Inside a hollow plastic grip, a padlock's shackle pushes a small steel slide down, and its tongue locks the handle to its base. This part closes the slide's chamber. Positions count from the handle's axis, along the grip and across it; mm.

- Tongue: 5 x 5, centred 29 along and 5.5 to the left. It must pass and be guided here.
- Return spring: 5 across, centred 29 along, 0 across. It stands on this part.
- The slide's heel lands on this part after 7 of travel.
- Fixing: one boss in the grip, 50 along, 0 across, for a 3.5 thread-forming screw.
- The grip's inner walls stand 10.9 to each side.
- Load: forcing the locked handle with 13 N m pushes the tongue sideways with 440 N.
- Indoors, but outside the box's seal: the grip is open underneath, so dust and splashes can reach this part; 1,000 a year.

One small flat plate can be guide, spring seat and stop together. It is 1.5 mm galvanised steel, 21 x 32 mm, laser cut and tumbled, with no bends. On sheet this thin the zinc also protects the bare cut edges, which is enough indoors.

There is only one screw, so something else must stop the plate from turning. Its width leaves about 0.4 mm to each wall of the grip, and the walls take over when the tongue is pushed.

The tongue's hole is 5.3 x 5.6. Across the grip, where the 440 N acts, play is only 0.3 mm, and the edge is pressed with 440 / (5 × 1.5) = 59 MPa. Steel takes that easily; a plastic edge this thin would wear.

The hole ends 0.35 mm short of the spring, so the spring stands on solid sheet. The screw has a 4 mm hole, and the corners are rounded to 1 mm.

CAD program (CadQuery, mm):

```python
"""Keeper plate."""

import cadquery as cq

PLAY = 0.3  # of running fits
SHEET = 1.5
PLATE = 5
LOCK_R = 29
LOCK_X = -5.5
TONGUE = 5
KEEPER_R = 50

y0, y1 = LOCK_R - 5, KEEPER_R + 6

keeper = (
    cq.Workplane("XY")
    .center(0, (y0 + y1) / 2)
    .rect(21, y1 - y0)
    .extrude(SHEET)
    .edges("|Z")
    .fillet(1)
)

# guides the slide's tongue
slot = (
    cq.Workplane("XY")
    .center(LOCK_X, LOCK_R)
    .rect(TONGUE + PLAY, PLATE + 2 * PLAY)
    .extrude(SHEET)
)
hole = cq.Workplane("XY").center(0, KEEPER_R).circle(4 / 2).extrude(SHEET)

result = keeper.cut(slot).cut(hole)
```
